A bracket under a robot vacuum cleaner's chassis carries the right wheel's swinging arm. Positions are from the arm's pivot axis, and "out" is from the robot's middle plane. The arm's 33 mm sleeve, drafted 0.6° inward, runs from 95 to 127 mm out. The wheel, 72 by 16 mm, is centred 117.5 mm out, 60 mm behind and 4 mm above when up, and drops 30°. A 5.5 mm peg on the arm, at 22.5 mm radius and 15° ahead of upright, ends the swing both ways, with up to 45 N. A screw and a 7 mm washer on the peg's inner end keep the arm in. A spring hooked to the arm at that same point, 132.5 mm out, pulls 26 N at 98.4 mm between hooks. The flat chassis, 26 mm above and open over the wheel, peg and spring, takes 2.9 mm screws 24.3 mm ahead (98 and 113 mm out) and 105.5 mm behind (118 mm out). A contact block for a 14 by 5.6 mm window sits 2 mm ahead, 74.5 mm out. A switch that senses the drop takes two 2.2 mm screws 12.7 mm behind, 20.6 and 27.1 mm above; its seat is 116 mm out. Floor dirt; 300,000 a year.

The sleeve needs a long, stiff bearing, so a tube 37.6 mm across holds it over 31.5 mm, its bore drafted like the sleeve, with 0.2 mm of clearance all round. Glass-filled nylon keeps that shape under the spring's constant pull, and one moulding joins everything to a 2.2 mm plate inboard of the wheel.

A curved slot in the plate takes the peg, and its ends stop the swing. The spring's far post stands 92 mm behind the pivot and 29 mm above it. Its pull acts 6 mm from the post's 5.25 mm root: 26 × 6 / 14.2 = 11 MPa.

A fender 1.8 mm thick arches over the raised tyre, 1.2 mm clear. It keeps dirt in and carries the spring's pull back to the tube. Its rear end stops level with the raised axle, which leaves 1.1 mm clear through the whole swing. Carried on to 30° below the axle, it would reach about 2.7 mm into the tyre's path, and the wheel would strike it after some 2° of its 30°.

Shelves 2.5 mm thick take the three chassis screws, and a tongue on two ribs holds the contact block. Most features draw along the pivot axis.

The part in FreeCAD (millimetres):

```python
"""Right wheel frame, drawn as the left one and mirrored at the end.

It lies down: x runs rearward from the raised wheel's axle, y up from the floor, and z to the robot's left
from its middle plane, so the finished part lies at negative z. The arm's pivot axis is at x = -60, y = 32.
MODULE_PLUGS and WHEEL_SCREWS give the robot's own x (to the left) and y (rearward). The horn is the arm's peg.
"""

import math
import FreeCAD as App
import Part
from FreeCAD import Vector

DRAFT = 0.6  # degrees, on moulded walls over 3 high
PILOT = 1.7
BOSS = 5
BIG_CLEAR = 3.3
LEAD_IN = 0.4                               # chamfer at the mouth of a bore
DECK = 58
MODULE_PLUGS = {"left wheel": (74.5, -62), "right wheel": (-74.5, -62), "head": (-34, -24)}  # spring contacts that meet the board as a module goes in
PLUG_WINDOW = (5.6, 14)
TYRE_D = 72
PIVOT, AXLE, ARM_DROP = (-60, 32), (0, 36), 30
ARM_IN = 127
ARM_FLOOR = 129
FRAME_IN, FRAME_PLATE, FRAME_OUT, TUBE_END, SLEEVE_D = 105.5, 107.7, 126.5, 81, 33
HORN_R, HORN_ANGLE, HORN_D, SPRING_X, SWITCH_X = 22.5, 105, 5.5, 132.5, 116
POST_D, POST_TOP = 4.6, SPRING_X + 3.6
SWITCH_SCREWS = [(-47.3, 52.6), (-47.3, 59.1)]
WHEEL_SCREWS = [(98, -84.3), (113, -84.3), (118, 45.5)]  # (x, y)

ORIGIN, X, Y, Z = Vector(0, 0, 0), Vector(1, 0, 0), Vector(0, 1, 0), Vector(0, 0, 1)


def polar(r, angle, centre=(0, 0)):
    return (centre[0] + r * math.cos(math.radians(angle)), centre[1] + r * math.sin(math.radians(angle)))


def heading(a, b):
    return math.degrees(math.atan2(b[1] - a[1], b[0] - a[0]))


def inset(z0, z1, taper=DRAFT):
    """How far a drafted wall leans in between z0 and z1."""
    return abs(z1 - z0) * math.tan(math.radians(taper))


def box(x0, x1, y0, y1, z0, z1):
    return Part.makeBox(x1 - x0, y1 - y0, z1 - z0, Vector(x0, y0, z0))


def tapered_box(x0, x1, y0, y1, z0, z1, taper=DRAFT):
    """A box with its full size at z0 that narrows toward z1."""
    d = inset(z0, z1, taper)
    turn = 1 if z1 > z0 else -1
    low, high = sorted((-turn * y0, -turn * y1))
    wedge = Part.makeWedge(x0, 0, low, low + d, x0 + d, x1, abs(z1 - z0), high, high - d, x1 - d)  # it narrows along y
    wedge.rotate(ORIGIN, X, 90 * turn)
    wedge.translate(Vector(0, 0, z0))
    return wedge


def cylinder(d, at, z0, z1):
    return Part.makeCylinder(d / 2, z1 - z0, Vector(*at, z0))


def tapered_disc(d, at, z0, z1):
    """A round peg with its full size at z0 that narrows toward z1."""
    return Part.makeCone(d / 2, d / 2 - inset(z0, z1), abs(z1 - z0), Vector(*at, z0), Vector(0, 0, math.copysign(1, z1 - z0)))


def right_of(centre, angle, z):
    """A block to the right of a line through the centre; from z up, its face leans to the left by the draft."""
    block = Part.makeBox(90, 45, 40, Vector(-45, -45, -10))
    block.rotate(ORIGIN, X, -DRAFT)
    block.rotate(ORIGIN, Z, angle)
    block.translate(Vector(*centre, z))
    return block


ANCHOR = polar(41, 38, AXLE)


def horn_track(w, z, short=0):
    """The outline of a strip of width w with round ends, along the horn's path."""
    a0, a1 = HORN_ANGLE - short, HORN_ANGLE - ARM_DROP + short
    middle = (a0 + a1) / 2
    outer, inner = HORN_R + w / 2, HORN_R - w / 2

    def arc(*points):
        return Part.Arc(*[Vector(*p, z) for p in points]).toShape()

    end0 = polar(w / 2, a0 + 90, polar(HORN_R, a0, PIVOT))
    end1 = polar(w / 2, a1 - 90, polar(HORN_R, a1, PIVOT))
    return Part.Wire([
        arc(polar(outer, a0, PIVOT), polar(outer, middle, PIVOT), polar(outer, a1, PIVOT)),
        arc(polar(outer, a1, PIVOT), end1, polar(inner, a1, PIVOT)),
        arc(polar(inner, a1, PIVOT), polar(inner, middle, PIVOT), polar(inner, a0, PIVOT)),
        arc(polar(inner, a0, PIVOT), end0, polar(outer, a0, PIVOT)),
    ])


def tapered_track(w, z0, z1, short=0):
    return Part.makeLoft([horn_track(w, z0, short), horn_track(w - 2 * inset(z0, z1), z1, short)], True, True)


def make_left_wheel_frame():
    tube, fender, top = SLEEVE_D + 4.6, TYRE_D / 2 + 3, DECK
    plug_x, plug_y = MODULE_PLUGS["left wheel"]
    stops = HORN_D + 5.6
    corners = [(-89, top), (-89, 50), (-60, 16), (0, 16), (50, 48), (50, top), (-89, top)]
    thickness = Vector(0, 0, FRAME_PLATE - FRAME_IN)
    pads = [
        cylinder(2 * fender, AXLE, FRAME_IN, FRAME_PLATE).common(box(-50, 50, 13.5, 80, FRAME_IN, FRAME_PLATE)),
        cylinder(tube, PIVOT, FRAME_IN, FRAME_PLATE),
        Part.Face(Part.makePolygon([Vector(x, y, FRAME_IN) for x, y in corners])).extrude(thickness),
        Part.Face(horn_track(stops, FRAME_IN)).extrude(thickness),
        cylinder(5.7, ANCHOR, FRAME_IN, FRAME_PLATE),
        box(-50, -20, 50, 61.7, FRAME_IN, FRAME_PLATE),
    ]
    pockets = []
    pads.append(tapered_disc(tube, PIVOT, FRAME_PLATE, FRAME_OUT))
    pads.append(tapered_disc(tube, PIVOT, FRAME_IN, TUBE_END))

    # a tongue on two ribs carries the spring contacts
    pads.append(tapered_box(-74, -47.5, DECK - 2.2, DECK, FRAME_IN, TUBE_END, 0.5))
    pads.append(tapered_box(-74, -72, 43, DECK, FRAME_IN, TUBE_END, 0.5))
    pads.append(tapered_box(-49.5, -47.5, 43, DECK, FRAME_IN, TUBE_END, 0.5))
    half = PLUG_WINDOW[1] / 2 + 3
    pads.append(tapered_box(plug_y - half, plug_y + half, DECK - 2.2, DECK, FRAME_IN, plug_x - 5, 0.5))

    # windows for the module's spring contacts, and for the horn's washer
    w, h = PLUG_WINDOW[1], PLUG_WINDOW[0]
    pockets.append(box(plug_y - w / 2, plug_y + w / 2, DECK - 3, DECK + 1, plug_x - h / 2, plug_x + h / 2))
    pockets.append(box(-70.5, -50, DECK - 3, DECK + 1, FRAME_IN - 8.5, FRAME_IN))

    # the fender carries the spring's pull from its anchor to the tube; it ends level with the raised axle, clear of the dropping tyre
    inner = fender - 1.8
    wall = tapered_disc(2 * fender, AXLE, FRAME_PLATE, FRAME_OUT)
    wall = wall.cut(Part.makeCone(inner, inner + inset(FRAME_PLATE, FRAME_OUT), FRAME_OUT - FRAME_PLATE, Vector(*AXLE, FRAME_PLATE)))
    wall = wall.cut(right_of(AXLE, 0, FRAME_PLATE)).cut(right_of(AXLE, 168 - 180, FRAME_PLATE))
    pads.append(wall)
    pads.append(tapered_disc(5.7, ANCHOR, FRAME_PLATE, FRAME_OUT))
    a, b = polar(fender - 1, 165.5, AXLE), polar(tube / 2 - 1, 35, PIVOT)
    bar = tapered_box(0, math.dist(a, b), -1.1, 1.1, FRAME_PLATE, FRAME_OUT)
    bar.rotate(ORIGIN, Z, heading(a, b))
    bar.translate(Vector(*a, 0))
    pads.append(bar)
    pads.append(cylinder(5.25, ANCHOR, FRAME_OUT, ARM_FLOOR - 0.1))

    # the post takes a hook of the wheel's spring; a screw and a washer keep the hook on
    pads.append(tapered_disc(POST_D, ANCHOR, ARM_FLOOR - 0.1, POST_TOP))
    pockets.append(cylinder(PILOT, ANCHOR, POST_TOP - 6.7, POST_TOP))

    # the arm's horn meets the ends of this track; the drop switch sits on its rear end
    pads.append(tapered_track(stops, FRAME_PLATE, SWITCH_X))
    pads += [tapered_disc(BOSS, p, FRAME_PLATE, SWITCH_X) for p in SWITCH_SCREWS]
    rear_end = tapered_disc(stops - 0.3, polar(HORN_R, HORN_ANGLE, PIVOT), SWITCH_X, FRAME_OUT)
    pads.append(rear_end.cut(right_of(PIVOT, HORN_ANGLE, SWITCH_X)))
    pockets.append(tapered_track(HORN_D + 0.6, ARM_IN, FRAME_IN - 1, 0.72))
    pockets += [cylinder(PILOT, p, SWITCH_X - 8, SWITCH_X) for p in SWITCH_SCREWS]
    pockets.append(tapered_disc(SLEEVE_D + 0.4, PIVOT, ARM_IN, TUBE_END - 1))
    bore = (SLEEVE_D + 0.3) / 2
    pockets.append(Part.makeCone(bore, bore + LEAD_IN, LEAD_IN, Vector(*PIVOT, FRAME_OUT - LEAD_IN)))

    # shelves for the three screws
    pads.append(tapered_box(-89, -79.5, DECK - 2.5, DECK, FRAME_IN, 122.5, 0.5))
    front = tapered_box(25, 50, DECK - 2.5, DECK, FRAME_IN, 122.5, 0.5)
    pads.append(front.cut(cylinder(2 * (fender - 1), AXLE, FRAME_IN - 1, 123.5)))  # it ends inside the fender's wall
    pads.append(tapered_box(-89, -79.5, DECK - 2.5, DECK, FRAME_IN, 93.5, 0.5))
    pockets += [Part.makeCylinder(BIG_CLEAR / 2, 4, Vector(y, DECK - 3, x), Y) for x, y in WHEEL_SCREWS]

    part = pads[0].multiFuse(pads[1:]).removeSplitter()
    for pocket in pockets:
        part = part.cut(pocket)
    return part.removeSplitter()


piece = make_left_wheel_frame()

result = piece.mirror(ORIGIN, Z)
Part.show(result)
```
